We need 200 a year of the outer side plate of a robot's hip yoke, which holds the outboard pivot of the thigh. Heights count from the pivot axis and depths from the plate's inner face: the yoke's end, 80 mm wide, spans 66 to 80 mm up, with M5 threads at 73 mm, 0 and ±20 mm from the middle, for screws whose heads bear 4 mm out, and two 6 mm pins at ±32 mm that stand out 9 mm. A flanged journal with a 27.96 mm pilot goes on from outside, with four M3 screws on a 52 mm circle at 45°, and a cable clip needs an M3 thread at 73 mm, 10 mm to either side; the pivot's load, up to 4.5 kN up or down, acts 7.5 mm inside the inner face. The thigh's face lies 4 mm inside, and a 112 mm housing sweeps past below, its centre 123 mm from the pivot.

The load acts beside the plate, so bending sets the thickness. At 9 mm the arm from the load to the plate's middle is 12 mm, which makes 54 N m. The weakest section lies across two windows, where 23 mm of width is left: 54,000 / 313 mm³ gives 172 MPa, and the direct pull adds 22. That is well inside 7075, which I mill from plate.

The windows take out metal between the yoke and the pivot, and leave a middle rib 8 mm wide and two edges of about 7.6 mm. The lower end is rounded and stops 37 mm below the pivot, so the housing, which comes within 67 mm, clears it.

A 28 mm bore centres the journal. The M5 heads sink flush in 5 mm counterbores, and two holes of 6.03 mm slide onto the pins, which carry the shear. With a clip thread on both sides of the middle, one plate serves either hip.

CAD program (CadQuery, mm):

```python
"""Outer cheek, the yoke's outer side plate. z points up and x outward; the pivot axis lies at z = -126 and the plate's inner face at x = 48."""

import cadquery as cq

HIP_DROP = 126
LEAD_IN = 0.4
DOWEL_PLAY = 0.03
YOKE_X, YOKE_Z, YOKE_HALF, CHEEK_THICK = (-45, 48), (-60, -46), 40, 9
CHEEK_SIDE = [
    (37, -HIP_DROP - 37),
    (YOKE_HALF, YOKE_Z[1]),
    (-YOKE_HALF, YOKE_Z[1]),
    (-37, -HIP_DROP - 37),
]
SCREW_Z = sum(YOKE_Z) / 2

inner_face = cq.Workplane("YZ", origin=(YOKE_X[1], 0, 0))

cheek = inner_face.polyline(CHEEK_SIDE).close().extrude(CHEEK_THICK)
cheek = cheek.edges("|X").edges("<Z").fillet(36)
cheek = cheek.edges("|X").edges(">Z").fillet(2)

window = (
    inner_face.polyline([(4, -65), (32, -65), (31, -97), (4, -86)])
    .close()
    .extrude(CHEEK_THICK)
    .edges("|X")
    .fillet(4)
)
cheek = cheek.cut(window).cut(window.mirror("XZ"))

result = (
    cheek.faces(">X")
    .workplane(origin=(0, 0, 0))
    .pushPoints([(y, SCREW_Z) for y in (-20, 0, 20)])
    .cboreHole(5.5, 9.5, 5)
    .pushPoints([(y, SCREW_Z) for y in (-32, 32)])
    .hole(6 + DOWEL_PLAY)  # the hole in the piece that slides onto them
    .pushPoints([(y, SCREW_Z) for y in (10, -10)])
    .hole(3)
    # A bore with a lead-in
    .center(0, -HIP_DROP)
    .cskHole(28, 28 + 2 * LEAD_IN, 90)
    .polarArray(52 / 2, 45, 360, 4)
    .hole(3)
)
```
